- Keeps the air in a scooter's tubeless tyre, so that the rider fills it at most once a month at 3.8 bar.
- Datum: the wheel's axis and the tyre's middle plane.
- It lies against the inside of a cord layer, whose inner face is at 121.3 mm radius at the crown and at ±26.3 mm at its widest, 102 mm from the axis.
- Beside the beads it lies against faces at ±15.3 mm, which end at a toe of 81.5 mm radius on the rim's seat.
- The rim has a hump with its crest at ±13.2 mm, which the beads must clear.
- The cords must not be reached by the air.
- It carries no pressure itself, but flexes with the sidewall.
- 200,000 a year.

Air seeps through natural rubber too fast for monthly filling, so this skin is bromobutyl rubber, which is much tighter. The cords behind it take the pressure, so it can be thin: 0.8 mm all over. Beside the beads that puts its inner face at ±14.5 mm, clear of the rim's hump.

It runs without a break from one bead's toe to the other's. Ending higher up would leave bare rubber beside the bead, through which air could get to the cords. At the toe it meets the rim's seat, where the bead is squeezed.

As the first layer on the tyre's building drum it needs no fixing of its own. It stays uncured until the whole tyre is cured in one heat, and bonds to the cord layer there.

The part in CadQuery (millimetres):

```python
"""Inner liner. The airtight skin inside the ply, from one bead's toe to the other's"""

from math import atan2, cos, hypot, radians, sin, sqrt, tan
import cadquery as cq

SEAT_R, SEAT_TAPER = 165.1 / 2, 5  # 6.5 inch bead seat
FLANGE_R, FLANGE_Z, FLANGE_T = 88, 25, 3.5
HEEL_Z = FLANGE_Z - FLANGE_T
TOE_Z = 14.5
TOE_R = SEAT_R - (HEEL_Z - TOE_Z) * tan(radians(SEAT_TAPER))
TYRE_R, TYRE_W, CROWN_RADIUS, WIDEST_R = 127.5, 60, 31, 102  # inflated, the tyre stands 45 over its seat, where the size code gives 42
CROWN_T, SHOULDER_T, SHOULDER_UP, SIDE_T, BEAD_GRIP = 7, 5.5, 50, 4.5, 0.4
BUTYL_T = 0.8
CORD_T = 0.5
CORD_SINK, TOE = BUTYL_T + CORD_T / 2, TOE_R - BEAD_GRIP
BEAD_TOP, BEAD_LEAN = (FLANGE_R + 4.7, FLANGE_Z - 4.2), 48
BEND_R = 2.5


def crown(up, sink=0):
    """(r, z) on the tread, so many degrees up from the middle plane."""
    return TYRE_R - CROWN_RADIUS + (CROWN_RADIUS - sink) * cos(radians(up)), (CROWN_RADIUS - sink) * sin(radians(up))


def layer(sink):
    """Four places on a line that runs so far outside the tyre's inner face: above the bead, widest, shoulder and crown."""
    foot = BEAD_TOP[0] - sink * cos(radians(BEAD_LEAN)), BEAD_TOP[1] + sink * sin(radians(BEAD_LEAN))
    return foot, (WIDEST_R, TYRE_W / 2 - SIDE_T + sink), crown(SHOULDER_UP, SHOULDER_T - sink), crown(0, CROWN_T - sink)


def arc_middle(centre, radius, start, end):
    """The point halfway along the shorter arc from start to end."""
    x, y = start[0] + end[0] - 2 * centre[0], start[1] + end[1] - 2 * centre[1]
    return centre[0] + radius * x / hypot(x, y), centre[1] + radius * y / hypot(x, y)


def butyl_line(inward):
    """Points of a line that runs so far inside the ply's middle, from the bead's toe to the crown."""
    foot, widest, shoulder, middle = layer(CORD_SINK)
    corner = FLANGE_R - 0.5, TOE_Z + CORD_SINK

    # the bend above the bead
    lean = atan2(foot[1] - corner[1], foot[0] - corner[0])
    bend = corner[0] - BEND_R * tan(lean / 2), corner[1] + BEND_R
    bend_r = BEND_R + inward
    bend_start = bend[0], bend[1] - bend_r
    bend_end = bend[0] + bend_r * sin(lean), bend[1] - bend_r * cos(lean)

    # the sidewall's arc, and where the straight piece runs into it
    arc = cq.Edge.makeThreePointArc(cq.Vector(*foot), cq.Vector(*widest), cq.Vector(*shoulder))
    side = arc.arcCenter().toTuple()[:2]
    side_r = arc.radius() - inward
    off = (bend_end[1] - side[1]) * cos(lean) - (bend_end[0] - side[0]) * sin(lean)
    along = sqrt(side_r**2 - off**2)
    side_start = side[0] - off * sin(lean) + along * cos(lean), side[1] + off * cos(lean) + along * sin(lean)

    # the crown's arc is centred on the middle plane and crosses the sidewall's at the shoulder
    tread = (middle[0] ** 2 - shoulder[0] ** 2 - shoulder[1] ** 2) / (2 * (middle[0] - shoulder[0])), 0
    tread_r = middle[0] - tread[0] - inward
    apart = hypot(tread[0] - side[0], tread[1] - side[1])
    ux, uy = (tread[0] - side[0]) / apart, (tread[1] - side[1]) / apart
    along = (side_r**2 - tread_r**2 + apart**2) / (2 * apart)
    off = sqrt(side_r**2 - along**2)
    side_end = side[0] + along * ux - off * uy, side[1] + along * uy + off * ux
    top = middle[0] - inward, 0

    return [
        (TOE, corner[1] - inward),
        bend_start,
        arc_middle(bend, bend_r, bend_start, bend_end),
        bend_end,
        side_start,
        arc_middle(side, side_r, side_start, side_end),
        side_end,
        arc_middle(tread, tread_r, side_end, top),
        top,
    ]


outer, inner = butyl_line(CORD_T / 2), butyl_line(CORD_SINK)

half = (
    cq.Workplane("XZ")
    .moveTo(*outer[0])
    .lineTo(*outer[1])
    .threePointArc(outer[2], outer[3])
    .lineTo(*outer[4])
    .threePointArc(outer[5], outer[6])
    .threePointArc(outer[7], outer[8])
    .lineTo(*inner[8])
    .threePointArc(inner[7], inner[6])
    .threePointArc(inner[5], inner[4])
    .lineTo(*inner[3])
    .threePointArc(inner[2], inner[1])
    .lineTo(*inner[0])
    .close()
    .revolve(360, (0, 0, 0), (0, 1, 0))
)
liner = half.union(half.mirror("XY"), clean=False)

result = liner
```
